The rotor core of a servo motor is built from 50 identical sheets, 100 mm in all, which makes half a million sheets a year. Design the sheet.

It is pressed onto a knurled shaft of 30.06 mm and passes on up to 43.5 N m. Ten magnets, each 18 mm wide, are glued round the outside every 36° from 0°; their inner faces are curved for a 63 mm core. The sheet closes the magnetic path from each magnet to the next, and that flux hardly changes as the rotor turns. Top speed is 3,000 rpm. The axis starts and stops all day, so take out inertia where the magnets don't need the iron.

Steady flux causes little eddy loss, so plain DC01 serves. Fifty sheets in 100 mm makes each one 2 mm. A progressive die pierces the holes, then cuts bore and outline together, which keeps the 63 mm outside true to the 30 mm bore.

The flux turns sideways between magnets and is weakest in that direction behind a magnet's middle. So the ten 7 mm holes lie there, on a 45 mm circle at the magnets' own 36° spacing. Between the magnets the iron keeps its full depth of 16.5 mm.

Over the whole core the holes remove 10 × 38.5 × 100 mm³, or 0.30 kg, and 1.5 kg cm² of inertia. They leave 5.5 mm of iron under the magnets, 4 mm round the bore for the press fit and 6.9 mm between holes to carry the torque.

The part in CadQuery (millimetres):

```python
"""Rotor lamination."""

import cadquery as cq

CORE_BORE = 30
CORE_D, CORE_HOLES, CORE_HOLE_D, CORE_HOLE_PCD = 63, 10, 7, 45
CORE_SHEET = 2

result = (
    cq.Workplane("XY")
    .circle(CORE_D / 2)
    .circle(CORE_BORE / 2)
    .polarArray(CORE_HOLE_PCD / 2, 0, 360, CORE_HOLES)
    .circle(CORE_HOLE_D / 2)
    .extrude(CORE_SHEET)
)
```
